This member crosses the deck of an orchard sprayer and takes the load of the tank skid that is bolted on top. Take the middle of its length as datum.

- At each end it meets a deck side member, 30 mm high; their inner faces are 900 mm apart. Top and bottom must be flush with them.
- Below, it rests on supports whose outer faces lie between 272 and 290 mm from the middle, depending on the position.
- The skid's rails, 30 mm wide, bear on it 360 mm either side of the middle, with 3 kN each, bumps included.
- Vertical sleeves of 16 mm diameter for the skid's bolts pass right through it, 405 mm either side of the middle.

It lives outdoors among mud and sprays. We need 900 a year.

Outside its supports the tube is a short cantilever. At worst the rail sits 88 mm beyond the support: 3 kN × 88 = 264 N·m. A 30 × 30 × 3 square tube has a section modulus of about 2,480 mm³, so the stress is 106 MPa. S235 is enough, even without counting the help from the side members.

The 30 mm height follows from the flush deck. A closed section also resists twisting when the skid pulls unevenly.

The piece is sawn to 900 mm with square ends for welding. Two 16 mm holes are drilled in a jig through both walls, so that the sleeves stand upright and all bolt positions match. They lie outboard of the rails, past the most heavily bent stretch. Paint follows once the carrier is welded.

CAD program (build123d, mm):

```python
"""Deck cross tube. It runs along z from one end, so its middle is at z = 450; y points up."""

from build123d import *

SIDES = (-1, 1)
CUT = Mode.SUBTRACT
TUBE_30 = (30, 30, 3, 4)
BUSH_D = 16
DECK_W = 960
SKID_BOLT_X = 405


def tube_section(stock):
    w, h, wall, r = stock
    with BuildSketch() as sketch:
        RectangleRounded(w, h, r)
        RectangleRounded(w - 2 * wall, h - 2 * wall, r - wall, mode=CUT)
    return sketch.face()


def holes(points, d, plane=Plane.XY, depth=None):
    """Holes square to plane: right through, or so deep under it."""
    with BuildSketch(plane) as sketch:
        with Locations(*points):
            Circle(d / 2)
    extrude(sketch.sketch, -(depth or 2000), both=not depth, mode=CUT)


DECK_CROSS_L = DECK_W - 2 * TUBE_30[0]
stock = TUBE_30
length = DECK_CROSS_L
d = BUSH_D
through_y = [DECK_CROSS_L / 2 + side * SKID_BOLT_X for side in SIDES]
through_x = ()

with BuildPart() as part:
    extrude(tube_section(stock), length)
    for hole in through_y:
        z, size = hole if isinstance(hole, tuple) else (hole, d)
        holes([(0, z)], size, Plane.XZ)
    for hole in through_x:
        z, size = hole if isinstance(hole, tuple) else (hole, d)
        holes([(0, z)], size, Plane.YZ)

result = part.part
```
